At both ends of each transformer coil, a spacer fills the 4 mm between the ends of the windings and an insulating cheek, and supports the copper there. Measured from the core leg's axis, the windings lie from 18 to 40 mm out on the left and right, around a former of 36 × 58 mm. At the front, two copper leads leave through the same 4 mm; with their tape they are 13 mm wide, centred 10.5 mm to either side. At the rear, a 4 mm duct is centred 41 mm behind the axis; in the middle coil, thermostat wires come up out of it. The next coil's axis is 84 mm away. The copper may reach about 170 °C, and 7,200 spacers are needed a year.

The leads need the front of the gap and the copper needs support on both sides, so the spacer is a U, open to the front. The opening is 36.2 mm wide. The taped leads span 34 mm and pass with 1.1 mm to spare on each side.

Each arm covers from 18.1 to 40.5 mm, practically the full 22 mm of copper. The whole is 81 mm wide, which leaves 3 mm between neighbouring coils. The web at the rear joins the arms, and a 14 × 7 mm slot in it lets the thermostat wires out of the duct.

The rear corners follow the coil with a radius of 24.5 mm. The front tips get 20 mm, because an arm is only 22.4 mm wide and its inner corner takes another 2 mm.

Aramid pressboard is rigid, insulates and bears the heat. At 4 mm it fills the gap in one layer, and a steel-rule die cuts outline and slot in one stroke.

The part in CadQuery (millimetres):

```python
"""Coil packer. It clamps the windings against the cheek, and is open at the front, where the leads come out."""

import cadquery as cq

LIMB = 32
STACK = 54
PACKER_T = 4
PACKER_TIP_R = 20
FORMER_PLAY = 0.5
FORMER_T = 1.5
BUILDS = (10, 4, 8, 0.5)  # the three windings, whose layers take 9.6, 3.6 and 7.6 with enamel and aramid paper, and the wrap
STICK = 4
TAIL_SLOT = (14, 7)
CHEEK_EYE = [*[size + 2 * (FORMER_PLAY + FORMER_T) + 0.2 for size in (LIMB, STACK)], FORMER_PLAY + FORMER_T]
STICK_Y = STACK / 2 + FORMER_PLAY + FORMER_T + BUILDS[0] + STICK / 2
LEAD_T = 1


def coil_gaps(layer):
    """What lies under a layer of the coil: at the front one more lead for each, at the rear the duct."""
    return (layer + 1) * LEAD_T, STICK if layer else 0


def coil_eye(layer):
    """Width, length and corner radius inside a layer of the coil."""
    r = FORMER_PLAY + FORMER_T + sum(BUILDS[:layer])
    return LIMB + 2 * r, STACK + 2 * r + sum(coil_gaps(layer)), r


COIL_OUTSIDE = [size + k * BUILDS[3] for size, k in zip(coil_eye(3), (2, 2, 1))]  # width, length and corner radius


def packer_outline():
    """Its corners, each with its radius."""
    (w, length, r), (eye_w, eye_l, eye_r) = COIL_OUTSIDE, CHEEK_EYE
    half = [(eye_w / 2, eye_l / 2, eye_r), (eye_w / 2, -length / 2, eye_r), (w / 2, -length / 2, PACKER_TIP_R), (w / 2, length / 2, r)]
    return [*half, *[(-x, y, radius) for x, y, radius in half[::-1]]]


packer = (
    cq.Workplane("XY", origin=(0, 0, -PACKER_T / 2))
    .polyline([(x, y) for x, y, _ in packer_outline()])
    .close()
    .extrude(PACKER_T)
)
for x, y, r in packer_outline():
    packer = packer.edges(cq.selectors.NearestToPointSelector((x, y, 0))).fillet(r)

tail_slot = cq.Workplane("XY", origin=(0, STICK_Y, -PACKER_T / 2)).slot2D(*TAIL_SLOT).extrude(PACKER_T)

result = packer.cut(tail_slot)
```
